At the end of each drone arm, one housing must hold the lift motor and enclose its speed controller. 400 a year.

Datum: where the motor's vertical axis crosses the arm's axis; x runs outward, z up.

- The arm is a carbon tube, 25 mm within 0.1, ending at x −43. A notch in its top takes a 2 mm dowel at x −47. The pod must come off for repair.
- The motor stands on a face at z 10, with four M3 threads on a 30 mm circle. A circlip and shaft end, within 12 mm diameter, hang below that face. Its leads come down 24 mm outboard through a 10 mm grommet.
- The controller is 52 × 24 × 10 mm, goes in from below and must shed its heat. It is stuck by a 1 mm thermal pad to a 0.8 mm aluminium cover, which closes the housing at z −15 with four M2.5 screws at x −32 and 35, y ±16.5. Cables from the arm need a 12 mm grommet.
- The rotor lifts with 46 N and reacts with up to 1.2 N·m.
- Light rain.

Heat and stiffness both point to metal, and 400 a year do not justify a casting die, so the pod is milled from 6061.

The box is 87 × 46 × 25 mm with 1.2 mm walls and a 2 mm roof, which carries the motor. It is hollowed from below, where the controller goes in. The pocket's corners have a 3.1 mm radius for a 6 mm cutter. Four bosses for the cover's M2.5 screws are tied to the walls.

The tube goes 34 mm into a clamp. Its bore is 25.15 mm, because the tube may be 0.1 mm over size, and has a chamfer at its mouth. A 1.5 mm slit underneath and two M3 screws across it close the clamp, so the pod comes off without breaking a bond. The slit is cut by a 63 mm saw, whose curve it keeps.

A dowel hole in the top of the clamp meets the tube's notch and keeps the motor upright.

The part in FreeCAD (millimetres):

```python
"""Motor pod."""

import math

import FreeCAD as App
import Part
from FreeCAD import Vector

THREAD = {2.5: (0.45, 2.05, 2.9), 3: (0.5, 2.5, 3.4), 4: (0.7, 3.3, 4.5), 5: (0.8, 4.2, 5.5)}
M3_CLEAR = THREAD[3][2]
MILL_R = 3.1  # inside corners, for a 6 mm cutter
TUBE_PLAY, LEAD_IN = 0.15, 0.5  # carbon tubes come within 0.1 of their size, so slit sockets are bored larger; chamfer at their mouths
KEY_D = 2
KEY_AT = 4
TUBE_D = 25
PIN_FIT = 0.02
POD_FROM, POD_TO, POD_W, POD_TOP, POD_BOTTOM, POD_WALL, POD_ROOF = -42, 45, 46, 10, -15, 1.2, 2
POD_CHAMFER, POD_CORNER = 9, 8
POD_CLAMP_D, POD_CLAMP_END, POD_TUBE_END = 29, -77, -43
POD_CABLE_D = 12
POD_CABLE_Z = -2
POD_LUG, POD_PINCH, POD_PINCH_Z, SLIT = (17, 11, -22), (-72.5, -64.5), -18, 1.5  # lug: length, width, underside
SLIT_SAW = (63, -70, -36)  # diameter, x, z at its deepest
POD_SCREWS = [(x, y) for x in (-32, 35) for y in (-16.5, 16.5)]
POD_SCREW_DEPTH = 6.6
POD_BOSS_R = 3
POD_CENTRE_HOLE, LEAD_HOLE = 12.6, (-24, 10)  # diameter; the phase leads' way: its x with the sign reversed, and its diameter
MOTOR_BOLT_CIRCLE = 30
POD_ROOF_HOLES = [(POD_CENTRE_HOLE, [(0, 0)]), (LEAD_HOLE[1], [(-LEAD_HOLE[0], 0)]),
                  (M3_CLEAR, [(i * MOTOR_BOLT_CIRCLE / 8**0.5, j * MOTOR_BOLT_CIRCLE / 8**0.5) for i in (-1, 1) for j in (-1, 1)])]

UP = Vector(0, 0, 1)
LEFT = Vector(1, 0, 0)
RIGHT = Vector(-1, 0, 0)
AFT = Vector(0, 1, 0)
FORE = Vector(0, -1, 0)


def outline(parts):
    """A face in XY from corners (x, y) and arcs (x, y, radius, first angle, last angle), joined by straight lines."""
    runs = []
    for x, y, *arc in parts:
        if arc:
            r, first, last = arc
            angles = [math.radians(a) for a in (first, (first + last) / 2, last)]
            runs.append([Vector(x + r * math.cos(a), y + r * math.sin(a), 0) for a in angles])
        else:
            runs.append([Vector(x, y, 0)])
    edges = []
    for i, run in enumerate(runs):
        if len(run) == 3:
            edges.append(Part.Arc(*run).toShape())
        end, start = run[-1], runs[(i + 1) % len(runs)][0]
        if end.distanceToPoint(start) > 1e-6:
            edges.append(Part.LineSegment(end, start).toShape())
    return Part.Face(Part.Wire(edges))


def both_sides(half):
    """The parts of an outline's +y half, followed by their mirror images."""
    other = []
    for x, y, *arc in reversed(half):
        other.append((x, -y, arc[0], -arc[2], -arc[1]) if arc else (x, -y))
    return half + other


def rod(origin, z_dir, d, length):
    """A cylinder that starts at a point and runs along z_dir."""
    return Part.makeCylinder(d / 2, length, origin, z_dir)


def bore(origin, z_dir, d, depth):
    """A hole that goes in from a point, against z_dir."""
    return rod(origin, z_dir * -1, d, depth)


def led_in(origin, z_dir, d, depth):
    """The same, with a chamfer at its mouth."""
    return [bore(origin, z_dir, d, depth), Part.makeCone(d / 2 + LEAD_IN, d / 2, LEAD_IN, origin, z_dir * -1)]


def pod_plan():
    x0, x1, y, c, r = POD_FROM, POD_TO, POD_W / 2, POD_CHAMFER, POD_CORNER / 2
    t = r * math.tan(math.radians(22.5))
    return outline(both_sides([
        (x0, y - 4),
        (x0 + 4 + t, y - r, r, 135, 90),
        (x1 - c - t, y - r, r, 90, 45),
        (x1 - r, y - c - t, r, 45, 0),
    ]))


def pod_pocket():
    x0, x1, y, c = POD_FROM + POD_WALL, POD_TO - POD_WALL, POD_W / 2 - POD_WALL, POD_CHAMFER - 0.6 * POD_WALL
    r = POD_CORNER / 2
    t = r * math.tan(math.radians(22.5))
    (xa, ys), (xb, _) = POD_SCREWS[1], POD_SCREWS[3]
    reach = POD_BOSS_R + MILL_R
    # where the cutter is stopped between a boss and the end wall, and between a boss and the chamfered wall
    a = math.acos((xa - x0 - MILL_R) / reach)
    b = math.pi / 4 - math.acos(((x1 + y - c - xb - ys) / 2**0.5 - MILL_R) / reach)
    a_deg, b_deg = math.degrees(a), math.degrees(b)
    return outline(both_sides([
        (x0 + MILL_R, ys - reach * math.sin(a), MILL_R, 180, a_deg),
        (xa, ys, POD_BOSS_R, 180 + a_deg, 360),  # screw bosses, tied to the wall
        (xa + reach, y - MILL_R, MILL_R, 180, 90),
        (xb - reach, y - MILL_R, MILL_R, 90, 0),
        (xb, ys, POD_BOSS_R, 180, 360 + b_deg),
        (xb + reach * math.cos(b), ys + reach * math.sin(b), MILL_R, 180 + b_deg, 45),
        (x1 - r, y - c - t, r, 45, 0),
    ]))


def pod_clamp_section():
    r, w = POD_CLAMP_D / 2, POD_LUG[1] / 2
    lean = math.asin((w + MILL_R) / (r + MILL_R))
    z = -(r + MILL_R) * math.cos(lean)
    lean = math.degrees(lean)
    section = outline([
        (0, 0, r, lean - 90, 270 - lean),
        (-w - MILL_R, z, MILL_R, 90 - lean, 0),
        (-w, POD_LUG[2]),
        (w, POD_LUG[2]),
        (w + MILL_R, z, MILL_R, 180, 90 + lean),
    ])
    # stand it up in YZ
    section.Placement = App.Placement(Vector(POD_CLAMP_END, 0, 0), App.Rotation(Vector(1, 1, 1), 120))
    return section


pod = pod_plan().translated(UP * POD_BOTTOM).extrude(UP * (POD_TOP - POD_BOTTOM))
pod = pod.fuse(rod(Vector(POD_CLAMP_END, 0, 0), LEFT, POD_CLAMP_D, POD_FROM - POD_CLAMP_END)).removeSplitter()
pod = pod.fuse(pod_clamp_section().extrude(LEFT * POD_LUG[0])).removeSplitter()
pod = pod.cut(pod_pocket().translated(UP * POD_BOTTOM).extrude(UP * (POD_TOP - POD_ROOF - POD_BOTTOM)))
for tool in led_in(Vector(POD_CLAMP_END, 0, 0), RIGHT, TUBE_D + TUBE_PLAY, POD_TUBE_END - POD_CLAMP_END):
    pod = pod.cut(tool)
pod = pod.cut(rod(Vector(POD_TUBE_END, 0, POD_CABLE_Z), LEFT, POD_CABLE_D, 6))
# the slit, as its saw leaves it
pod = pod.cut(rod(Vector(SLIT_SAW[1], -SLIT / 2, SLIT_SAW[2]), AFT, SLIT_SAW[0], SLIT))
for x in POD_PINCH:
    pod = pod.cut(rod(Vector(x, 0, POD_PINCH_Z), AFT, 3, 8))
    pod = pod.cut(rod(Vector(x, 0, POD_PINCH_Z), FORE, M3_CLEAR, 8))
for x, y in POD_SCREWS:
    pod = pod.cut(rod(Vector(x, y, POD_BOTTOM), UP, 2.5, POD_SCREW_DEPTH))
pod = pod.cut(rod(Vector(POD_TUBE_END - KEY_AT, 0, 0), UP, KEY_D - PIN_FIT, POD_CLAMP_D))
for d, spots in POD_ROOF_HOLES:
    for x, y in spots:
        pod = pod.cut(bore(Vector(x, y, POD_TOP), UP, d, POD_ROOF))

result = pod.removeSplitter()
Part.show(result)
```
